Connection face for the body of a high-vacuum gate valve, one above and one below.

- Body: 304L with a flat outer face and a 153 mm bore. The part is welded to it from inside the bore.
- Mating flange: ISO-K160, 180 mm outside. Its seal's centring ring enters a 153 mm opening by 2 mm.
- Pattern: ISO-F160, 225 mm outside, with eight M10 places on a 200 mm circle, the first at 22.5°.
- Clamps: claws 24 mm high with M10 × 35 bolts. The body lies directly behind the bolts.
- Load: about 50 kg, the valve itself included, hang from the upper one.
- At most 16 mm thick, to keep the valve short.
- 60 a year; the inside is high vacuum.

With the body behind the bolt circle there is no room for nuts, so the flange itself is tapped.

- **Thickness:** 13 mm. A 35 mm bolt through a 24 mm claw enters by 11 mm. That is about its own diameter in thread, and it ends 2 mm short of the body.
- **Threads:** eight M10, tapped right through, which is simpler than blind holes. They lie outside the vacuum, so they open no leak.
- **Bore:** 153 mm, the same as the body's. It centres the seal's ring and leaves no step at the inner weld.
- **Load:** 50 kg on eight bolts is about 61 N each, little beside the force that squeezes the seal.
- **Material and process:** 304L, to weld to the body. A ring is cut from plate, turned from both sides, tapped and electropolished.

The part in build123d (millimetres):

```python
"""Gate flange."""

import math
from build123d import *

ISO160 = (180, 153)
WALL_CLAW_OUT = 10
GATE_H = 70
GATE_CLAWS, GATE_CLAW_TURN = 8, 22.5
GATE_BODY_H = 44
GATE_FLANGE_D = 225
X = Vector(1, 0, 0)
Z = Vector(0, 0, 1)
O = (0, 0, 0)
ADD, CUT = Mode.ADD, Mode.SUBTRACT


def face_plane(point, way):
    """The plane through point that looks along way; its y is up where it can be."""
    way = Vector(way)
    return Plane(point, x_dir=X if abs(way.Z) > 0.999 else Z.cross(way), z_dir=way)


def facing(point, way, turn=0):
    return face_plane(point, way).location * Rot(Z=turn)


def polar(r, degrees):
    return r * math.cos(math.radians(degrees)), r * math.sin(math.radians(degrees))


def circle(d, n, start=0):
    return [polar(d / 2, start + 360 * k / n) for k in range(n)]


def pegs(d, points, a, b, plane=Plane.XY, mode=ADD):
    """Cylinders at points of the plane, from a to b along its normal."""
    with Locations(*[plane.location * Pos(u, v, (a + b) / 2) for u, v in points]):
        Cylinder(d / 2, abs(b - a), mode=mode)


def holes(d, points, a, b, plane=Plane.XY):
    pegs(d, points, a, b, plane, CUT)


def disc(d, a, b, bore=0):
    turned([(bore / 2, a), (d / 2, a), (d / 2, b), (bore / 2, b)])


def bent_line(points, radii, closed=False):
    """Straights through the points, each corner rounded to its radius."""
    points, knots = [Vector(*p) for p in points], []
    for k, (p, r) in enumerate(zip(points, radii)):
        if not r:
            knots.append((p, None, p))
            continue
        back, on = (points[k - 1] - p).normalized(), (points[(k + 1) % len(points)] - p).normalized()
        half = math.radians(back.get_angle(on)) / 2
        knots.append((p + back * (r / math.tan(half)), p + (back + on).normalized() * (r / math.sin(half) - r), p + on * (r / math.tan(half))))
    with BuildLine() as line:
        for k, (first, middle, last) in enumerate(knots):
            if middle is not None:
                ThreePointArc(first, middle, last)
            following = knots[(k + 1) % len(knots)][0]
            if (closed or k + 1 < len(knots)) and (following - last).length > 1e-6:
                Line(last, following)
    return line.wire()


def outline(points):
    """A face from corners (u, v) or (u, v, radius)."""
    return Face(bent_line([p[:2] for p in points], [p[2] if len(p) > 2 else 0 for p in points], closed=True))


def turned(profile, start=O, way=Z, mode=ADD):
    """Revolves corners (radius, height) about way."""
    revolve(facing(start, way) * (Plane.XZ * outline(profile)), Axis(start, way), mode=mode)


GATE_CLAWS_AT = circle(ISO160[0] + 2 * WALL_CLAW_OUT, GATE_CLAWS, GATE_CLAW_TURN)

with BuildPart() as p:
    thick = (GATE_H - GATE_BODY_H) / 2
    disc(GATE_FLANGE_D, 0, thick, ISO160[1])  # ISO-F160, tapped
    holes(10, GATE_CLAWS_AT, 0, thick)

result = p.part
```
